An upright gearmotor hangs through a robot's chassis plate, and its encoder would be the first thing to strike a door strip. This part shields it. Heights count from the plate's underside, 22 mm above the floor.
- Encoder cap: 34.5 mm across, reaching 10 mm below the datum. It must never be touched.
- Plate: 4 mm thick, with a 42 mm hole concentric with the cap and three M3 threads on a 51 mm circle.
- Stay at least 7 mm off the floor.
- Take scrapes and knocks from any side at 0.6 m/s, with 11 kg of robot behind them. The screws should not carry the blow.
- Fitted from below, after the motor; 20 a year.

Knocks can come from any side, so the guard is a round dish with a sloping flank: 66 mm across at the plate, 44 mm at the sole. The flank rises at about 45 degrees, so a strip lifts the robot instead of catching.

Inside there is 1.5 mm of air round and under the encoder cap. With a 2 mm floor the sole ends 13.5 mm below the plate, 8.5 mm above the ground.

A 41.8 mm spigot stands 3.5 mm up into the plate's hole. It has 0.1 mm of play each way and the 3.8 mm screw holes have 0.4 mm, so a sideways blow reaches the plate through the spigot first. Printing alone can't promise that, for printed diameters stray by up to 0.3 mm: a 41.4 mm spigot that comes out at 41.1 mm has 0.45 mm of play, and the screws take the blow. So the spigot is printed at 42.3 mm, which leaves at least 0.2 mm to take off, and turned to 41.8 mm; a 3.8 mm drill is run through the screw holes. The model below has the finished sizes, and only the print file has the larger spigot. The screw heads sink into wells over 4 mm of material, out of reach of the floor.

Printed PA12 is tough, and at 20 a year it needs no mould.

CAD program (FreeCAD, mm):

```python
"""Motor guard. A skid round the pivot motor's encoder, from the lower plate's underside. Its spigot and rim lead a blow into the plate."""

import math
import FreeCAD as App
import Part
from FreeCAD import Vector

PLATE_T, LOWER_Z, UPPER_Z = 4, 22, 80
PIVOT_MOTOR_SIZE = (34.5, 68, 51)
MOTOR_WELL = 42  # the pivot motor hangs through the lower plate, into a guard
GUARD_D, GUARD_SOLE, GUARD_FLOOR, GUARD_GAP, GUARD_CIRCLE = 66, 44, 2, 1.5, 51
GUARD_ROOM = LOWER_Z - UPPER_Z + PIVOT_MOTOR_SIZE[1] + GUARD_GAP


def circle_of(diameter, count, start=0, centre=(0, 0)):
    """Places evenly spaced on a bolt circle."""
    turns = [math.radians(start + 360 * k / count) for k in range(count)]
    return [(centre[0] + diameter / 2 * math.cos(t), centre[1] + diameter / 2 * math.sin(t)) for t in turns]


def chamfered(corners):
    """A turned outline of (diameter, z) or (diameter, z, chamfer) as points (radius, z)."""
    points, out = [Vector(c[0] / 2, c[1], 0) for c in corners], []
    for k, corner in enumerate(corners):
        ends = (points[k - 1], points[(k + 1) % len(points)])
        out += [points[k] + (end - points[k]).normalize() * corner[2] for end in ends] if len(corner) > 2 else [points[k]]
    return [(p.x, p.y) for p in out]


def half_section(corners):
    points = [Vector(r, 0, z) for r, z in chamfered(corners)]
    return Part.Face(Part.makePolygon(points + points[:1]))


# The spigot's finished size: for the print file it is MOTOR_WELL + 0.3, and it is turned after printing
spigot, room, sole = MOTOR_WELL - 0.2, PIVOT_MOTOR_SIZE[0] + 2 * GUARD_GAP, -GUARD_ROOM - GUARD_FLOOR
guard = half_section([(0, sole), (GUARD_SOLE, sole), (GUARD_D, -GUARD_FLOOR), (GUARD_D, 0), (spigot, 0), (spigot, PLATE_T - 0.5, 0.5), (room, PLATE_T - 0.5),
                      (room, -GUARD_ROOM), (0, -GUARD_ROOM)]).revolve(Vector(0, 0, 0), Vector(0, 0, 1), 360)
for x, y in circle_of(GUARD_CIRCLE, 3):
    guard = guard.cut(Part.makeCylinder(3.3, -sole - PLATE_T, Vector(x, y, sole)))
    guard = guard.cut(Part.makeCylinder(1.9, -sole + PLATE_T, Vector(x, y, sole)))  # drilled to 3.8 after printing

result = guard.removeSplitter()
Part.show(result)
```
